We need the sheet for a servo motor's stator core: 76 mm of stack, 5,000 motors a year. The core carries the field and is also the motor's outer wall.

From the shaft axis:
- An eight-pole rotor, Ø98.6, turns inside; the axes may lie 0.1 mm apart.
- The housings at both ends are octagons, 174 across flats.
- Four M6 tie bolts pass at radius 84.5, at 22.5° and every 90° on.
- Ø6 dowels stand at radius 86, at 157.5° and 337.5°. Their spacing scatters by ±0.09 mm and grows 0.15 mm more than the core when warm.

The winding has 36 coils, two coil sides to a slot. Each coil is nine turns of three 1.06 mm wires, fed in from the bore, over 0.5 mm insulation. Flux is 1.64 mWb a pole, at up to 267 Hz.

At 267 Hz, 0.5 mm electrical steel keeps eddy losses moderate. That makes 152 sheets a core and 760,000 a year, so a progressive die stamps them.

Thirty-six coils with two sides to a slot need 36 slots. The Ø100 bore leaves a 0.7 mm air gap, well over the 0.1 mm offset. Teeth are 4.4 mm wide with parallel sides, so the flux density stays even along them, at a peak of about 1.8 T. Slot mouths of 2.2 mm let the 1.06 mm wires in. The slots end at radius 72.5, which leaves 14.5 mm of iron behind them at the flats. The bolt holes sit in the octagon's corners, where the iron on both sides of a hole still adds up to about 15 mm.

One dowel hole is round, Ø6.02, and locates. The other is a slot 6.52 long that points at the first: it only stops rotation and absorbs scatter and growth. All sheets must therefore be stacked the same way round.

The model, in CadQuery:

```python
"""Stator lamination."""

from math import atan2, cos, degrees, hypot, radians, sin, tan
import cadquery as cq

FRAME = 174
HALF = FRAME / 2
QUARTERS = (0, 90, 180, 270)
EDGE_R = 2
CLEARANCE = {2.5: 2.7, 3: 3.4, 4: 4.5, 5: 5.5, 6: 6.6}
SHEET_T = 0.5
TIE_R = 84.5
TIE_ANGLE = 22.5
DOWEL_D = 6
DOWEL_PLAY = 0.02
DOWEL_FLOAT = 0.5  # the stack's second dowel hole is a slot, this much longer toward the first: it clocks, and takes up scatter and warmth
DOWEL_R, DOWEL_ANGLES = 86, (157.5, 337.5)  # in two of the corners that the tie bolts leave free
STATOR_BORE, SLOTS, TOOTH_W = 100, 36, 4.4
SLOT_MOUTH, SLOT_FROM, SLOT_TO, SLOT_R = 2.2, 51.2, 72.5, 1.2


def polar(r, angle):
    return r * cos(radians(angle)), r * sin(radians(angle))


def turn(point, angle):
    return polar(hypot(*point), degrees(atan2(point[1], point[0])) + angle)


def pinwheel(*points):
    """The points, repeated in each quarter."""
    return [turn(p, q) for q in QUARTERS for p in points]


TIE_BOLTS = pinwheel(polar(TIE_R, TIE_ANGLE))
DOWELS = [polar(DOWEL_R, a) for a in DOWEL_ANGLES]
SLOT_PITCH = 360 / SLOTS


def octagon_points(half):
    flat = half * tan(radians(22.5))
    return pinwheel((half, -flat), (half, flat))


def slot_half(r):
    """Half the width of a slot between parallel teeth."""
    a = radians(SLOT_PITCH / 2)
    return r * tan(a) - TOOTH_W / 2 / cos(a)


def slot_outline():
    """Corners (r, across) of one slot, from the bore round to the bore."""
    side = [
        (STATOR_BORE / 2 - 1, SLOT_MOUTH / 2),
        (SLOT_FROM, SLOT_MOUTH / 2),
        (SLOT_FROM, slot_half(SLOT_FROM)),
        (SLOT_TO, slot_half(SLOT_TO)),
    ]
    return [(r, -w) for r, w in side] + side[::-1]


slot = (
    cq.Workplane("XY")
    .polyline(slot_outline())
    .close()
    .extrude(SHEET_T)
    .edges("|Z")
    .edges(">X")
    .fillet(SLOT_R)
)

sheet = (
    cq.Workplane("XY")
    .polyline(octagon_points(HALF))
    .close()
    .extrude(SHEET_T)
    .edges("|Z")
    .fillet(EDGE_R)
)
sheet = sheet.cut(cq.Workplane("XY").circle(STATOR_BORE / 2).extrude(SHEET_T))

slots = (
    cq.Workplane("XY")
    .polarArray(0, 0, 360, SLOTS)
    .eachpoint(lambda loc: slot.val().moved(loc))
)
sheet = sheet.cut(cq.Workplane(obj=cq.Compound.makeCompound(slots.vals())))

tie_holes = cq.Workplane("XY").pushPoints(TIE_BOLTS).circle(CLEARANCE[6] / 2).extrude(SHEET_T)
dowel_hole = cq.Workplane("XY").center(*DOWELS[0]).circle((DOWEL_D + DOWEL_PLAY) / 2).extrude(SHEET_T)
dowel_slot = (
    cq.Workplane("XY")
    .center(*DOWELS[1])
    .slot2D(DOWEL_FLOAT + DOWEL_D + DOWEL_PLAY, DOWEL_D + DOWEL_PLAY, DOWEL_ANGLES[1])
    .extrude(SHEET_T)
)

result = sheet.cut(tie_holes).cut(dowel_hole).cut(dowel_slot)
```
